Six cables and an air hose rise through the hollow swivel axis of a robot. Above it they need a fixed grip on the turning part, so that all twist stays below. Datum: the swivel axis and the grip's mid-height.

- The grip is a split rubber insert, 20 mm thick, that is squeezed into a round 88.9 mm hole in plate about 8 mm thick, centred on the axis.
- A cast upright wall stands 87 mm from the axis. It has two M10 threads, 64 mm below mid-height, 36 mm to the left and 14 mm to the right as seen from the axis.
- A motor's side begins 69 mm beyond the axis, opposite the wall; its top is 54 mm below mid-height.
- A fitter drawing in the lines may pull down with 500 N.
- Sharp edges must not reach the cables.
- Dusty, sometimes wet. One per robot, 300 a year.

One bend is enough: an upright leg on the wall and a level leg round the harness. I cut it from 7.94 mm 5052-H32 sheet, which suits the insert, folds without cracking at a 14 mm inside radius and does not rust through if its paint is scratched.

It is 110 mm wide, which leaves 10.5 mm of metal beside the 88.9 mm hole. The 500 N pull acts 79 mm from the upright leg: 40 N m on a section of 110 × 7.94 mm gives 34 MPa, far below the sheet's yield of about 190.

The level leg ends 55 mm past the axis, short of the motor, and its corners are rounded to 50 mm, so little stands out where hands and cables pass. The upright leg reaches 80 mm down from the level leg's underside and has two 11 mm holes matching the wall's uneven threads. Tumbling takes the edge off the laser cuts.

CAD program (FreeCAD, mm):

```python
"""Harness bracket. The swivel axis is z; the grip's mid-height lies at z = 753.97, and the wall at x = -87."""

import math
import FreeCAD as App
import Part
from FreeCAD import Vector

CLEAR = {3: 3.4, 4: 4.5, 5: 5.5, 6: 6.6, 8: 9, 10: 11, 12: 13.5, 16: 17.5, 20: 22, 24: 26}
TUBE_BORE = 88.9
BRACKET_Z = 750
BRACKET_T = 7.94
BRACKET_BEND = 14
BRACKET_LEG = 80
WELL_X = -87

BRACKET_SCREWS = [Vector(WELL_X, y, BRACKET_Z - BRACKET_LEG + 20) for y in (-36, 14)]
BRACKET_HALF, BRACKET_NOSE = 55, 50

x, z, t = WELL_X, BRACKET_Z, BRACKET_T
bend = Vector(x + t + BRACKET_BEND, -BRACKET_HALF, z - BRACKET_BEND)


def corner(r):
    """The quarter arc of radius r about the bend's axis, from the leg to the top."""
    d = r * math.sqrt(0.5)
    return Part.Arc(bend + Vector(-r, 0, 0), bend + Vector(-d, 0, d), bend + Vector(0, 0, r)).toShape()


outer, inner = corner(BRACKET_BEND + t), corner(BRACKET_BEND)
outer_leg, outer_top = bend + Vector(-BRACKET_BEND - t, 0, 0), bend + Vector(0, 0, BRACKET_BEND + t)
inner_leg, inner_top = bend + Vector(-BRACKET_BEND, 0, 0), bend + Vector(0, 0, BRACKET_BEND)
nose = Part.makePolygon([
    inner_top,
    Vector(BRACKET_HALF, -BRACKET_HALF, z),
    Vector(BRACKET_HALF, -BRACKET_HALF, z + t),
    outer_top,
])
leg = Part.makePolygon([
    outer_leg,
    Vector(x, -BRACKET_HALF, z - BRACKET_LEG),
    Vector(x + t, -BRACKET_HALF, z - BRACKET_LEG),
    inner_leg,
])
shape = Part.Wire(nose.Edges + [outer] + leg.Edges + [inner])
bracket = Part.Face(shape).extrude(Vector(0, 2 * BRACKET_HALF, 0))

nose_edges = [e for e in bracket.Edges
              if abs(e.CenterOfMass.x - BRACKET_HALF) < 1e-3 and abs(e.Length - t) < 1e-3]
bracket = bracket.makeFillet(BRACKET_NOSE, nose_edges)

bracket = bracket.cut(Part.makeCylinder(TUBE_BORE / 2, t + 2, Vector(0, 0, z - 1)))
for spot in BRACKET_SCREWS:
    bracket = bracket.cut(Part.makeCylinder(CLEAR[10] / 2, t + 2, spot - Vector(1, 0, 0), Vector(1, 0, 0)))

result = bracket
Part.show(result)
```
